- Six of these stiffen the head of a 1400 mm piston, spreading a central rod's force to its rim. Six a year.
- Datum: piston axis and the back face of the head plate.
- Head plate: aluminium, 38.1 mm thick, with six 280 mm windows on a 390 radius; each part stands midway between two windows, where 110 mm of plate remains.
- Hub: aluminium, 152.4 mm in diameter, standing 282 mm back from the plate. Its last 25 mm must stay free for a coupling.
- Plate, hub and part are welded together; the hub's own weld to the plate runs round the corner.
- Rim: a ring of 1180 bore is bolted behind the plate on a 1280 circle.
- Force on the hub: 45.5 kN either way in service, 250 kN in a fault, shared by six.

The bending moment is greatest at the hub and falls to nothing at the rim's bolts, so the rib is a tapered web. It is 252 mm high at the hub, which leaves 30 mm of hub free, and slopes to 25 mm at its outer end. There it stops at 570 radius, 20 mm short of the bolted ring.

The corner between hub and plate is cut off by 20 mm each way, so the hub's weld runs through under it. Near the hub the top edge stays level for 30 mm before the slope starts.

Hub and plate are aluminium, so the rib is 5052 sheet, which welds well to both. At 19 mm it is stiff sideways without stiffeners. It is a flat shape and is cut by laser, but the square edge at the hub is not yet ready to weld. In service each rib takes 7.6 kN at a lever of 564 mm from the bolts, which is 4.3 kN m at the hub, first one way and then the other; plain fillets would leave an unfused root there to crack. That edge is bevelled from both sides and welded right through.

The model, in CadQuery:

```python
"""Piston rib. x runs out from the piston's axis and y back from the head plate; one side lies on z = 0, so the piston's axis is at z = T19 / 2."""

import cadquery as cq

T19 = 19.05
T38 = 38.1
HUB_D = 152.4
HUB_L = 320
RIB_R = 570

result = (
    cq.Workplane("XY")
    .polyline([(HUB_D / 2, 20), (HUB_D / 2, HUB_L - T38 - 30), (HUB_D / 2 + 30, HUB_L - T38 - 30), (RIB_R, 25), (RIB_R, 0), (HUB_D / 2 + 20, 0)])
    .close()
    .extrude(T19)
)
```
